A vacuum pump has two heads, and this flexible piece carries air from one to the other. It is pushed over two rigid pipes in line, 12 mm outside, with their ends 46.2 mm apart; each has a barb of 12.5 mm over its last 4 mm and at least 25 mm of plain pipe behind it. Inside there may be 90 kPa of suction while the pump is hot, and it must neither flatten nor leak. It has to give a little as the covers are screwed down. Quantity: 6,000 a year.

Collapse sets both wall and material. A long tube flattens at about 2E/(1 − ν²) × (wall / mean diameter)³. Polyurethane of 95 Shore A keeps roughly 30 MPa when hot, so a 1.75 mm wall on a mean diameter of 13.25 mm stands about 180 kPa, twice the suction. A 1 mm wall would fail near 40 kPa, and soft silicone at a tenth of the stiffness would flatten at this size too.

The bore is 11.5 mm, so the tube grips the 12 mm pipe and stretches 9% over the barb. No clip is needed. At 70 mm long it covers 11.9 mm of each pipe, well past the barb. The section is constant, so it is extruded tube of 15 mm outside, cut square.

The part in CadQuery (millimetres):

```python
"""Link tube."""

import cadquery as cq

TUBE_D, TUBE_BORE, TUBE_L = 15, 11.5, 70  # 95 Shore A: this wall collapses at 180 kPa when hot, twice the vacuum

outside = TUBE_D
bore = TUBE_BORE
height = TUBE_L

result = cq.Workplane("XY").circle(outside / 2).circle(bore / 2).extrude(height)
```
